Middle body of a 180 mm square servo motor. Datum: its front end face and the motor's axis.

- Holds the stator core, 159.9 ±0.08 mm across and 180 long, from 42 mm behind the datum. The core enters from the rear and is bonded in with epoxy, cured with both at 130 °C.
- End shields lie 265 mm apart. Their spigots are 157.96 mm (front) and 161.96 mm (rear), 7 long, with O-rings.
- Each shield has four M8 screws on a 185 mm circle, each 30° clockwise from a centre line as seen from behind, reaching 18 mm in.
- M12 bolts on a 200 mm circle, at 45°, need room for 20 mm washers and a key from behind.
- A 50 mm square connector block sits on top, centred at 240 mm. It needs M4 threads 12.5 mm to each side, an M5 earth thread 8 mm to the left, seen from behind, at 230.5 mm, and a 14 mm lead hole at 248 mm.
- Torque 120 N m; still air; frame to about 113 °C; IP65.
- 5,000 a year.

Everything along the sides is the same from end to end, so I extrude the body in 6063-T6, saw it and bore it. A casting this long would need draft.

The three seats are 158, 160 and 162 mm. They widen to the rear, so the core passes the rear seat freely and stops on a 1 mm shoulder. The 160 H7 seat always leaves the largest core 0.02 mm for adhesive when cold, and 0.2 mm more at the 130 °C cure, as aluminium outgrows steel. The frame never runs so hot, so it grips the cured film even at 113 °C. A film cured cold could be pulled apart there, where the seat has opened by 0.17 mm.

Four corner channels have walls 59 mm from the axis and a bevelled root. The root is 10.2 mm from the bolt's centre, just enough for a 20 mm washer. The wall there and at mid-side is only about 10 mm over the core, so the M8 threads stand 30° off the centre lines, close to where the metal is thickest.

Lengthwise grooves come free with the die. Twelve on each side, 2.5 mm deep, add about 50 mm to a 118 mm outline, with their corners rounded, though such narrow grooves gain less in still air than their area suggests.

CAD program (build123d, mm):

```python
"""Housing, with z along the motor's axis from the front end face to the rear, and y up.

HOUSING_END, STACK_AT, STACK_END and BLOCK_AT count from the motor's mounting face, which lies FLANGE_T in front of z = 0.
"""

import math
from build123d import *

FRAME = 180
HALF = FRAME / 2
CHANNEL = 59  # axis to the walls of the corner channels
CHANNEL_BEVEL = 9
FLANGE_T = 18
HOUSING_L = 265
HOUSING_END = FLANGE_T + HOUSING_L
TIE_R, TIE_ANGLE = 92.5, 60  # the shield screws stand in a pinwheel
TIE_D = 8
TIE_THREAD = 20
PITCH = {3: 0.5, 4: 0.7, 5: 0.8, 8: 1.25, 12: 1.75}
TAP_DRILL = {3: 2.5, 4: 3.3, 5: 4.2, 8: 6.8, 12: 10.2}
GROOVE_W, GROOVE_PITCH, GROOVE_R = 3, 6.5, 0.5
GROOVE_LAST = 52.5
SIDE_GROOVES, SIDE_GROOVE_DEPTH = 6, 2.5
TOP_GROOVES, TOP_GROOVE_DEPTH = 3, 1.5
STRIP_W, STRIP_GROOVE_W, STRIP_GROOVE_DEPTH = 61, 3.5, 4
CHANNEL_GROOVES, CHANNEL_GROOVE_DEPTH = (78, 84.5), 1.2
FRONT_SEAT, STATOR_SEAT, REAR_SEAT = 158, 160, 162
LEAD_HOLE, LEAD_SPOT = 14, (0, -8)  # from the block's middle, with y to the front
EARTH_SCREW_D, EARTH_SPOT = 5, (-8, 9.5)
SHEET, SHEETS = 0.5, 360
STACK = SHEET * SHEETS
STACK_AT = 60
STACK_END = STACK_AT + STACK
BLOCK_W = 50
BLOCK_AT = HOUSING_END - BLOCK_W / 2
BLOCK_SCREW_X = 12.5


def tan(degrees):
    return math.tan(math.radians(degrees))


def polar(radius, degrees):
    return radius * math.cos(math.radians(degrees)), radius * math.sin(math.radians(degrees))


def circle_of(radius, first, count=4):
    return [polar(radius, first + 360 * k / count) for k in range(count)]


TIES = circle_of(TIE_R, TIE_ANGLE)
BLOCK_SCREWS = circle_of(BLOCK_SCREW_X, 0, 2)
BLOCK_HOLES = {4: BLOCK_SCREWS, EARTH_SCREW_D: [EARTH_SPOT]}


def turned(points):
    """The solid of revolution about z of a list of (radius, z) or (radius, z, fillet)."""
    with BuildPart() as body:
        with BuildSketch(Plane.XZ) as half:
            Polygon(*[point[:2] for point in points], align=None)
            for r, z, *rounded in points:
                if rounded:
                    fillet(half.vertices().sort_by_distance((r, z, 0))[0], rounded[0])
        revolve(axis=Axis.Z)
    return body.part


def drill_depth(d, thread):
    """How deep the full diameter of a tap drill goes."""
    return thread + 2.5 * PITCH[d]


def tapped(d, thread):
    """A blind tapped hole, down from z = 0: thread, run-out and the drill's point."""
    r, deep = TAP_DRILL[d] / 2, drill_depth(d, thread)
    return turned([(0, 0), (d / 2, 0), (d / 2, -thread), (r, -thread), (r, -deep), (0, -deep - r * tan(20))])


def cross_outline(inset=0):
    """The square frame less its four corner channels."""
    out, wall = HALF - inset, CHANNEL - inset
    root = wall + CHANNEL_BEVEL + inset * (2 - math.sqrt(2))
    corner = [Vector(out, wall), Vector(root, wall), Vector(wall, root), Vector(wall, out)]
    with BuildSketch() as outline:
        Polygon(*[p.rotate(Axis.Z, 90 * k) for k in range(4) for p in corner], align=None)
        fillet(outline.vertices(), 1.5)
    return outline.sketch


def corners(sketch):
    """The vertices at which a sketch's edges meet at an angle."""
    ends = [(edge @ t, edge % t) for edge in sketch.edges() for t in (0, 1)]
    found = []
    for vertex in sketch.vertices():
        at = Vector(vertex)
        ways = [way for end, way in ends if (end - at).length < 1e-4]
        if len(ways) == 2 and ways[0].cross(ways[1]).length > 0.05:
            found.append(vertex)
    return found


def housing_section():
    """The extrusion's outline. Its underside repeats the top."""
    with BuildSketch() as section:
        add(cross_outline())
        for side in (1, -1):
            for across in (1, -1):
                places = [across * (GROOVE_LAST - k * GROOVE_PITCH) for k in range(SIDE_GROOVES)]
                with Locations(*[(side * HALF, y) for y in places]):
                    Rectangle(2 * SIDE_GROOVE_DEPTH, GROOVE_W, mode=Mode.SUBTRACT)
                with Locations(*[(x, side * HALF) for x in places[:TOP_GROOVES]]):
                    Rectangle(GROOVE_W, 2 * TOP_GROOVE_DEPTH, mode=Mode.SUBTRACT)
                with Locations((across * (STRIP_W + STRIP_GROOVE_W) / 2, side * HALF)):
                    Rectangle(STRIP_GROOVE_W, 2 * STRIP_GROOVE_DEPTH, mode=Mode.SUBTRACT)
                with Locations(*[(side * x, across * CHANNEL) for x in CHANNEL_GROOVES]):
                    Rectangle(GROOVE_W, 2 * CHANNEL_GROOVE_DEPTH, mode=Mode.SUBTRACT)
                with Locations(*[(side * CHANNEL, across * y) for y in CHANNEL_GROOVES]):
                    Rectangle(2 * CHANNEL_GROOVE_DEPTH, GROOVE_W, mode=Mode.SUBTRACT)
        fillet(corners(section), GROOVE_R)
    return section.sketch


def housing_bore():
    """(radius, z) from the front: spigot seat, the stator's shoulder and seat, rear spigot seat."""
    front, seat, rear = FRONT_SEAT / 2, STATOR_SEAT / 2, REAR_SEAT / 2
    shoulder, end = STACK_AT - FLANGE_T, STACK_END - FLANGE_T
    return [(front + 0.6, 0), (front, 1.5), (front, shoulder), (seat, shoulder), (seat, end + 1), (rear, end + 4), (rear, HOUSING_L - 1.5), (rear + 0.6, HOUSING_L)]


def under_block(spots):
    """The housing's (x, z) of spots in the block's floor."""
    return [(x, BLOCK_AT - FLANGE_T - y) for x, y in spots]


with BuildPart() as housing:
    extrude(housing_section(), amount=HOUSING_L)
    add(turned([(0, 0), *housing_bore(), (0, HOUSING_L)]), mode=Mode.SUBTRACT)
    with Locations(*[Location((x, y, HOUSING_L)) for x, y in TIES], *[Location((x, y, 0), (180, 0, 0)) for x, y in TIES]):
        add(tapped(TIE_D, TIE_THREAD), mode=Mode.SUBTRACT)
    with BuildSketch(Plane.XZ.offset(-HALF)):
        for d, spots in {LEAD_HOLE: [LEAD_SPOT], **BLOCK_HOLES}.items():
            with Locations(*under_block(spots)):
                Circle(d / 2)
    extrude(amount=15, mode=Mode.SUBTRACT)

result = housing.part
```
